This is the underside of a carrying handle, where the fingers of a wet hand go when a pool robot is lifted out with 70 N. It closes a hollow, glass-filled arch from below.

Taking the robot's centre at floor level as datum, the arch's lower edges run through (0, 134, 153) and (±41, 121.5, 153.8) inside, and (0, 158, 148.5) and (±49.5, 144.5, 147) outside. Two bosses in the arch, 6.5 mm across at the tip with pilots for 2.9 mm screws, end at z 147.8 at (±23.8, 142.7). The arch adds about 7 mm of height above its edges.

Neighbouring covers butt against both ends, about 43 mm from the centreline on the inner edge and 51 on the outer; they are 9 mm deep there, and the surfaces should run on. Keep above z 135, so that a hand fits beneath. It sits in the sun and in chlorinated water. We build 50,000 robots a year, with one of these each.

A hand pulling up presses this piece against the arch, so its screws only keep it in place. That allows a light shell: ASA, for the sun, injection moulded with 2 mm walls.

It is a rounded trough, 9 mm deep, to run on from its neighbours. With the arch above, the hand holds a section about 24 mm wide and 16 high. Six ribs across the belly, about 1.1 mm wide and 1 mm proud, give wet fingers a hold.

At each screw a boss 9.4 mm across at its top rises inside to meet the arch's boss at z 147.8. A well at least 6.3 mm wide sinks the screw's head out of the fingers' way and leaves a 2 mm floor for it to clamp.

The long edges stop 0.1 mm short of the arch, so the screws draw the bosses together first and the seam stays even. The bosses then take the first of the load, until the edges close.

CAD program (CadQuery, mm):

```python
"""Grip."""

import cadquery as cq

WALL = 2.4
CLEAR = 3.3
HANDLE = (((0, -104.5, 131.1), (0, -127.3, 108.2), 1.8, 1), ((30, -99.5, 132.8), (41, -120.5, 110.2), 1.9, 1), ((56.5, -78.5, 137.4), (70.5, -95.5, 118), 2.3, 1),
          ((71, -41, 142), (86.7, -53, 127.6), 2.8, 2), ((73.5, 0, 143.8), (92.4, 0, 131.5), 3.8, 3), ((72, 43, 148), (90.3, 55, 137.5), 4.6, 7),
          ((62.5, 85, 152.5), (79.7, 104, 143), 5.0, 9), ((41, 121.5, 153.8), (49.5, 144.5, 147), 4.8, 9), ((0, 134, 153), (0, 158, 148.5), 4.6, 9))
GRIP_FROM = 6.95
END_LEAN = 0.015
GRIP_POST = 7.5
POST_DROP = 3.0
GRIP_RIBS = (4.2, 12.5, 27.5)


def station(t):
    """Inner foot, outer foot, crown and belly at any place t along the handle, 0 in front to 8 behind."""
    rows = [(*i, *o, crown, belly) for i, o, crown, belly in HANDLE]
    turned = lambda r: (-r[0], *r[1:3], -r[3], *r[4:])
    rows = [turned(rows[1]), *rows, turned(rows[-2])]
    k = min(int(t), len(HANDLE) - 2)
    u = t - k
    v = [b + u * (c - a) / 2 + u * u * (2 * a - 5 * b + 4 * c - d) / 2 + u ** 3 * (3 * b - a - 3 * c + d) / 2 for a, b, c, d in zip(*rows[k:k + 4])]
    return cq.Vector(*v[:3]), cq.Vector(*v[3:6]), v[6], v[7]


def handle_spot(t):
    inner, outer, _, _ = station(t)
    return ((inner + outer) * 0.5).toTuple()


def handle_loft(section, t0, t1, lean=(0, 0)):
    """Half the handle through sections; section(place, belly, wall) gives the points of a curve, closed by a line. lean drafts the two ends."""
    count, wires = max(round(3 * (t1 - t0)), 4), []
    for k in range(count + 1):
        inner, outer, _, belly = station(t0 + (t1 - t0) * k / count)
        chord = outer - inner
        flat = cq.Vector(chord.x, chord.y, 0)
        rise = cq.Vector(0, 0, 1) + cq.Vector(-flat.y, flat.x, 0).normalized() * (lean[0] + (lean[1] - lean[0]) * k / count)
        place = lambda s, up, out=0.0: inner + chord * (s + out / flat.Length) + rise * up
        run = section(place, belly, WALL * chord.Length / flat.Length)
        curve = cq.Edge.makeSpline(run, parameters=list(range(len(run))))
        wires.append(cq.Wire.assembleEdges([curve, cq.Edge.makeLine(run[-1], run[0])]))
    return cq.Workplane(obj=cq.Solid.makeLoft(wires))


def belly_section(inset):
    def section(place, belly, wall):
        top, deep = (1.0 if inset else -0.1), belly - inset * wall / WALL
        shape = ((0.04, 0.5), (0.2, 0.92), (0.46, 1), (0.75, 0.82), (0.935, 0.42))
        return [place(0, top, inset + 0.1), *(place(s, -deep * f, inset * (1 - 2 * s)) for s, f in shape), place(1, top, -inset - 0.1)]
    return section


def proud_section(place, belly, wall):
    return [place(0.06, -0.4 * belly), place(0.2, -belly - 0.5), place(0.46, -belly - 1), place(0.72, -0.85 * belly - 0.7), place(0.9, -0.35 * belly)]


def under_shell(t0, t1, posts):
    """A length of the shell that closes the arch from below, with wells for its screws."""
    shell = handle_loft(belly_section(0), t0, t1, (-END_LEAN, 0))
    shell = shell.cut(handle_loft(belly_section(2), t0 + 0.05, t1, (-END_LEAN, 0)))
    for t in posts:
        x, y, z = handle_spot(t)
        foot = cq.Workplane("XY", origin=(x, y, z - 14))
        well = foot.circle(9.8 / 2).extrude(14 - POST_DROP, taper=1)
        shell = shell.union(well.intersect(handle_loft(belly_section(1), t - 0.25, t + 0.25)))
        shell = shell.cut(foot.circle(6.6 / 2).extrude(12 - POST_DROP, taper=1))
        shell = shell.cut(cq.Workplane("XY", origin=(x, y, z - 7)).circle(CLEAR / 2).extrude(7))
    return shell


grip = under_shell(GRIP_FROM, 8, [GRIP_POST])
proud = handle_loft(proud_section, GRIP_FROM, 8)
inside = handle_loft(belly_section(1), GRIP_FROM, 8)
for x in GRIP_RIBS:
    rib = cq.Workplane(cq.Plane((x, 137.5, 160), (1, 0, 0), (0, 0, -1))).rect(1.4, 55).extrude(25, taper=0.5)
    grip = grip.union(proud.intersect(rib).cut(inside))

result = grip.mirror("YZ", union=True)
```
